Close the front end of a small robot's body against sand, between a floor and a removable lid. Heights are from the floor's upper face, widths from the body's centre line.

- The wall lies against the ends of four frame bars, all in one plane, 6 mm thick and centred at ±42.8 and ±85.8 mm. Each has M3 threads at heights 13 and 28 mm.
- The frame is located by pins in the floor; this wall must not force it sideways.
- Below it lies a foam seal, 3 mm wide and 1.5 mm thick when squeezed.
- Above it the lid's seal, also 3 mm wide, rests at height 34.5 mm, level with the tops of the bars. Each seal presses with about 4 N in all on a 1.5 mm edge.
- The lid's skirts pass outside it, 178 mm apart.
- One a year.

Nothing here needs a bend: the bar ends share a plane and the seals only need a straight edge. So it is a flat laser-cut blank of 1.5 mm 5052-H32. Two seals pressing with 4 N each hardly load it.

The height is 34.5 - 1.5 = 33 mm, from the squeezed floor seal to the level of the bar tops. The width of 177.2 mm leaves 0.4 mm to each skirt.

The eight screw holes are slots, 3.4 mm high and 4.0 mm long across the body, so the wall follows the frame wherever the pins have put it. The outer screws are only 2.8 mm from the ends, where a closed slot would leave a 0.8 mm web. Those four slots therefore run out through the edge.

The part in CadQuery (millimetres):

```python
"""Front wall: x across the body, y up, z outward from the bar ends; y = 0 lies 18 mm above the floor's upper face."""

import math
import cadquery as cq

BODY_W = 180
SKIN = 1
SEAM = 0.4
INSIDE_Y = BODY_W / 2 - SKIN
M3_CLEAR = 3.4
PLATE_T = 6
PLATE_TOP = 16.5
CHAIN_BAY = 37
LID_PLAY = 0.2
PLATE_OUT = INSIDE_Y - LID_PLAY - PLATE_T
RAIL_OUT = PLATE_OUT - CHAIN_BAY - PLATE_T
SCREW_TRAVEL = 0.6  # the slots leave the locating to the pins in the floor
WALL_SCREWS_Z = (-5, 10)  # 13 and 28 mm above the floor
WALL_T = 1.5
FRAME_Y = (-PLATE_OUT - PLATE_T / 2, -RAIL_OUT - PLATE_T / 2, RAIL_OUT + PLATE_T / 2, PLATE_OUT + PLATE_T / 2)
WALL_SCREWS = [(y, z) for y in FRAME_Y for z in WALL_SCREWS_Z]


def frame_slots(across_and_along):
    """Slots, across the body, for screws into the ends of the frame bars; those at the outer bars are forks."""
    slots = cq.Workplane("XY")
    for across, along in across_and_along:
        mouth = 2 * M3_CLEAR * (abs(across) > PLATE_OUT)
        slots = slots.moveTo(across + math.copysign(mouth / 2, across), along).slot2D(
            SCREW_TRAVEL + mouth + M3_CLEAR, M3_CLEAR
        )
    return slots.extrude(WALL_T)


wall = (
    cq.Workplane("XY")
    .rect(2 * (INSIDE_Y - SEAM), 2 * PLATE_TOP)
    .extrude(WALL_T)
    .cut(frame_slots(WALL_SCREWS))
)

result = wall
```
